- Fixes the battery connector at the tail of a small quadcopter, open upward.
- Datum: midway between two M2 tail screws, on the deck's top face. The screws are 10.6 mm to each side and go on into a block below.
- The deck is 2 mm thick and ends 4.2 mm behind the datum. It has recesses round the screws, 5.8 mm across and 1.2 deep.
- Connector: XT30, 10.2 x 5.2 mm and 9.5 high. Its centre is 8.2 mm behind the datum and its base 9 mm below the deck's top. Live solder cups reach 3.5 mm lower, 5 mm apart; their leads run forward.
- Below the deck, lugs leave a 13.8 mm wide gap; their tops are level with the deck's underside. A crossbar stands 13.5 mm behind the datum.
- Ahead, a middle opening in the deck starts 2.7 mm from the datum. Strips about 2 mm wide part it from two rotor openings, 53.2 mm across, centred 18.7 mm ahead and 34.8 mm to each side; the rotor openings stay clear. Screw heads 3.5 mm across stand on the centre line, 17.5 and 33 mm ahead.
- Pilots push and pull with 30 N.
- 3,000 per year.

The connector hangs behind the deck's edge, so each pull tries to pry the holder off: 30 x 8.2 = 246 N mm about the screws. I use glass-filled nylon, injection moulded, with a 2 mm pad that runs well forward over the deck. On a pull the pad presses on the deck close ahead of the screws, as its strips further forward are too limber to press at their ends. With the pressure at the edge of the middle opening, 2.7 mm ahead, each screw carries (30 + 246 / 2.7) / 2 = 61 N, which an M2 screw holds.

A keyed socket takes the connector with play for adhesive: 0.25 mm a side at the mouth, and 0.11 mm at the floor because of the draft. Its walls are about 1 to 1.2 mm thick, and the body is 13.1 mm wide in the 13.8 mm gap. A 1.2 mm floor takes the push.

Below the floor, a skirt and a rib between the poles reach 0.8 mm past the solder cups, so bare metal is covered. The pockets open forward for the leads. Spigots of 5.5 mm locate the pad in the deck, and the screw heads sink into it.

The pull sets the thickness of the pad, and the 1.85 mm of the ledge round the socket's mouth. With a 1.4 mm pad and a 1.25 mm ledge I estimate yielding from about 20 N, where 30 N is needed. Bending strength goes with the square of the thickness, so at 2 mm yielding starts at about 20 x (2 / 1.4)² = 41 N; the ledge gains slightly more.

The model, in CadQuery:

```python
"""Plug holder."""

import math
import cadquery as cq

WHEELBASE = 95
MOTOR_X = 32.3
MOTOR_Y = round(math.sqrt((WHEELBASE / 2) ** 2 - MOTOR_X**2), 1)
QUADRANTS = [(-1, -1), (1, -1), (-1, 1), (1, 1)]  # rotors 1 to 4
MOTORS = [(sx * MOTOR_X, sy * MOTOR_Y) for sx, sy in QUADRANTS]
PLATE_T = 2
POST_L = 22
PAD_T = 1.5
FLOOR = PAD_T + PLATE_T  # top of the lower plate
CEILING = FLOOR + POST_L  # underside of the upper plate
DECK = CEILING + PLATE_T
M2_CLEAR = 2.2
CORNER_R = 0.9  # left by the router in every inside corner
DRAFT = 0.75
RING_IN = 26.6
STACK_PITCH = 25.5
STACK_R = STACK_PITCH / math.sqrt(2)
TAIL_X, TAIL_Y, TAIL_LOBE_R = -51, 10.6, 4.2
TAIL_END = TAIL_X - TAIL_LOBE_R
TAIL_WINDOW = (-48.3, -22.7)
TAIL_WINDOW_R = 28.7
TAIL_WINDOW_CUT = 2.8
SPIGOT_D = 5.5
SPIGOT_H = 1.2
HOLDER_T, HOLDER_FRONT, HOLDER_NOTCH_R = 2, [(-19.6, 5.8), (-22.6, 10.2)], 2.3
HOLDER_NIB = [(-37, 7), (-35.4, 3.3), (-34.2, 3.3), (-32.2, 7)]
HOLDER_SCREW_Z, HOLDER_SINK_D = -0.3, 3.8
SHELF_W, SHELF_T, SHELF_KNEE, SHELF_END, SHELF_LIP, SHELF_R = 21.2, 1.85, -57, -63, 0.9, 1.5
PLUG_X, PLUG_Z = -59.2, 18.5
PLUG_W = 10.2
PLUG_T = 5.2
PLUG_KEY = 1.4
PIN_PITCH = 5
PIN_D = 2
CUP_L = 3.5
SLEEVE_WALL, PLUG_PLAY = 1.2, 0.25
SKIRT_DROP = 0.8  # a skirt and a rib between the poles reach past the solder cups


def polar(radius, angle, centre=(0, 0)):
    return (centre[0] + radius * math.cos(math.radians(angle)), centre[1] + radius * math.sin(math.radians(angle)))


def both_sides(points):
    """A closed outline from the points of its left side."""
    return [*points, *[(x, -y) for x, y in reversed(points)]]


TAIL_SCREWS = [(TAIL_X, -TAIL_Y), (TAIL_X, TAIL_Y)]
STACK_HOLES = [polar(STACK_R, 90 * k) for k in range(4)]
FLARE = HOLDER_T * math.tan(math.radians(DRAFT))  # what the draft adds to an opening at the pad's top


def tail_window():
    """The waisted opening between the rear rings."""
    back, front = TAIL_WINDOW
    points = both_sides([(front, TAIL_Y), (back + TAIL_Y - 2 * TAIL_WINDOW_CUT + 1, TAIL_Y), (back, 2 * TAIL_WINDOW_CUT)])
    window = cq.Sketch().polygon([*points, points[0]]).push(MOTORS[::2]).circle(TAIL_WINDOW_R, mode="s")
    core = window.reset().wires().val().offset2D(-CORNER_R)[0]
    bottom = core.offset2D(CORNER_R)[0]
    top = core.offset2D(CORNER_R + FLARE)[0].moved(cq.Location((0, 0, HOLDER_T)))
    return cq.Workplane(obj=cq.Solid.makeLoft([bottom, top], True))


def plug_outline(play=0):
    """The keyed section of an XT30."""
    x, y = PLUG_T / 2 + play, PLUG_W / 2 + play
    return [(x, -y), (x, y - PLUG_KEY), (x - PLUG_KEY, y), (PLUG_KEY - x, y), (-x, y - PLUG_KEY), (-x, -y)]


SLEEVE_FRONT = TAIL_END - 0.15
PLUG_SEAT = PLUG_Z - DECK
SKIRT_Z = PLUG_SEAT - CUP_L - SKIRT_DROP
POLES = [(PLUG_X, -PIN_PITCH / 2), (PLUG_X, PIN_PITCH / 2)]  # plus, minus


def shelf():
    """The ramp round the mouth of the plug's socket."""
    front = TAIL_END + 0.5
    plan = cq.Sketch().rect(front - SHELF_END, SHELF_W).vertices("<X").fillet(SHELF_R)
    ramp = (
        cq.Workplane("XY", origin=((front + SHELF_END) / 2, 0, -PLATE_T))
        .placeSketch(plan)
        .extrude(PLATE_T + SHELF_T, taper=DRAFT)
    )
    waste = (
        cq.Workplane("XZ")
        .polyline([(SHELF_KNEE, SHELF_T), (SHELF_END, SHELF_T), (SHELF_END, SHELF_LIP - PLATE_T)])
        .close()
        .moveTo(SLEEVE_FRONT, -PLATE_T)
        .rect(TAIL_LOBE_R, PLATE_T, centered=False)
        .extrude(SHELF_W, both=True)
    )
    return ramp.cut(waste)


def make_pad():
    """The plate on the deck, with its window and the nibs that reach into it."""
    lobes = cq.Sketch().rect(3 * TAIL_LOBE_R, 2 * (TAIL_Y + TAIL_LOBE_R)).vertices().fillet(TAIL_LOBE_R)
    tail = (
        cq.Workplane("XY", origin=(TAIL_END + 1.5 * TAIL_LOBE_R, 0, 0))
        .placeSketch(lobes)
        .extrude(HOLDER_T, taper=DRAFT)
    )
    front = (
        cq.Workplane("XY")
        .polyline(both_sides([*HOLDER_FRONT, (TAIL_X, TAIL_Y + 1)]))
        .close()
        .extrude(HOLDER_T, taper=DRAFT)
    )
    ring = cq.Solid.makeCone(RING_IN, RING_IN + FLARE, HOLDER_T)
    rings = cq.Workplane("XY").pushPoints(MOTORS[::2]).eachpoint(lambda loc: ring.moved(loc), True)
    notch = cq.Workplane(obj=cq.Solid.makeCone(HOLDER_NOTCH_R, HOLDER_NOTCH_R + FLARE, HOLDER_T)).translate(
        (*STACK_HOLES[2], 0)
    )
    nib = cq.Workplane("XY").polyline(HOLDER_NIB).close().extrude(HOLDER_T, taper=DRAFT)
    return tail.union(front).cut(rings).cut(notch).cut(tail_window()).union(nib).union(nib.mirror("XZ"))


def make_plug_holder():
    """The pad on the rear deck with the socket that holds the battery plug; x points forward, z = 0 on the deck's top, and the brief's datum is at x = -51."""
    side = PLUG_W / 2 + PLUG_PLAY
    sleeve = (
        cq.Workplane("XY", origin=(0, 0, -PLATE_T))
        .polyline(both_sides([(SLEEVE_FRONT, side + SLEEVE_WALL), (SHELF_END, side + SLEEVE_WALL)]))
        .close()
        .extrude(SKIRT_Z + PLATE_T, taper=DRAFT)
    )
    socket = (
        cq.Workplane("XY", origin=(PLUG_X, 0, HOLDER_T))
        .polyline(plug_outline(PLUG_PLAY))
        .close()
        .extrude(PLUG_SEAT - HOLDER_T, taper=DRAFT)
    )
    # a pocket for each solder cup, open forward for its lead
    cup = cq.Sketch().rect(2 * PLUG_T, side - SLEEVE_WALL / 2).vertices().fillet(0.8)
    pocket = (
        cq.Workplane("XY", origin=(SHELF_END + SLEEVE_WALL + PLUG_T, (side + SLEEVE_WALL / 2) / 2, SKIRT_Z))
        .placeSketch(cup)
        .extrude(PLUG_SEAT - SLEEVE_WALL - SKIRT_Z, taper=DRAFT)
    )
    pins = (
        cq.Workplane("XY", origin=(0, 0, PLUG_SEAT))
        .pushPoints(POLES)
        .circle(PIN_D / 2 + 0.6)
        .extrude(-SLEEVE_WALL)
    )
    spigot = cq.Solid.makeCone(SPIGOT_D / 2 - 0.1, SPIGOT_D / 2, SPIGOT_H)
    spigots = (
        cq.Workplane("XY", origin=(0, 0, -SPIGOT_H))
        .pushPoints(TAIL_SCREWS)
        .eachpoint(lambda loc: spigot.moved(loc), True)
    )
    return (
        make_pad()
        .union(shelf())
        .union(sleeve)
        .cut(socket)
        .cut(pocket)
        .cut(pocket.mirror("XZ"))
        .cut(pins)
        .union(spigots)
        .copyWorkplane(cq.Workplane("XY", origin=(0, 0, HOLDER_T)))
        .pushPoints(TAIL_SCREWS)
        .cboreHole(M2_CLEAR, HOLDER_SINK_D, HOLDER_T - HOLDER_SCREW_Z)
    )


result = make_plug_holder()
```
